This piece closes the lower end of a bee smoker's fire can, keeps ash in and carries the grate. Heights are from its own underside, radii from the can's axis.

- The can is 0.38 mm stainless sheet, 51 mm in outside radius. Its foot is turned outward and up into a hook that reaches radius 52.2 and lies between heights 0.38 and 1.67 mm.
- Three grate legs stand on it at radius 47.5 mm. Tamping fuel puts 30 N on them together.
- It rests on guard wires that run in under it to radius 42 mm. Their upright parts have their inner faces at radius 56.7 mm.
- It must stay on for good, with no loose fasteners, at 250 °C, in wet ash and rain.
- 30,000 a year.

The can already ends in a hook, so the bottom can grip it all round without solder, which would soften at 250 °C, or screws, which could work loose. I make it a flat disc with a lip that stands up outside the hook and is then rolled inward over it, ending at the can's wall at radius 51 mm.

Stainless 304 at 0.38 mm matches the can, so both sides of the seam fold alike and resist rust. The disc is blanked, the lip is drawn in a press, and the seam is rolled on the can. The lower corner has an inside radius of 0.79 mm, two thicknesses, so the sheet doesn't crack as the lip is drawn.

Finished, it is 105.2 mm across and 2.4 mm high, well inside the guard's uprights. The tamping load lands about 3 mm inside the can's wall, where the seam stiffens the sheet.

The model, in CadQuery:

```python
"""Bottom."""

import cadquery as cq

SHEET = 0.38  # this bottom and the can
BARREL_R = 51  # outside of the can's wall
WALL_R = BARREL_R - SHEET / 2
SEAM_R, SEAM_HOOK = 0.6, 0.5  # the barrel's foot hooks into the bottom's lip
BOTTOM_R = WALL_R + 2 * SEAM_R + SHEET

top = 3 * SHEET + SEAM_R + SEAM_HOOK
half = SHEET / 2
foot_r, lip_r = SEAM_R + SHEET, 1.5 * SHEET  # bends, on the middle of the sheet

result = (
    cq.Workplane("XZ")
    # outside of the sheet
    .moveTo(0, 0)
    .lineTo(BOTTOM_R - foot_r, 0)
    .tangentArcPoint((BOTTOM_R + half, half + foot_r), relative=False)
    .lineTo(BOTTOM_R + half, top - lip_r)
    .tangentArcPoint((BOTTOM_R - lip_r, top + half), relative=False)
    .lineTo(BARREL_R, top + half)
    # and back along the inside
    .lineTo(BARREL_R, top - half)
    .lineTo(BOTTOM_R - lip_r, top - half)
    .tangentArcPoint((BOTTOM_R - half, top - lip_r), relative=False)
    .lineTo(BOTTOM_R - half, half + foot_r)
    .tangentArcPoint((BOTTOM_R - foot_r, SHEET), relative=False)
    .lineTo(0, SHEET)
    .close()
    .revolve(360, (0, 0, 0), (0, 1, 0))
)
```
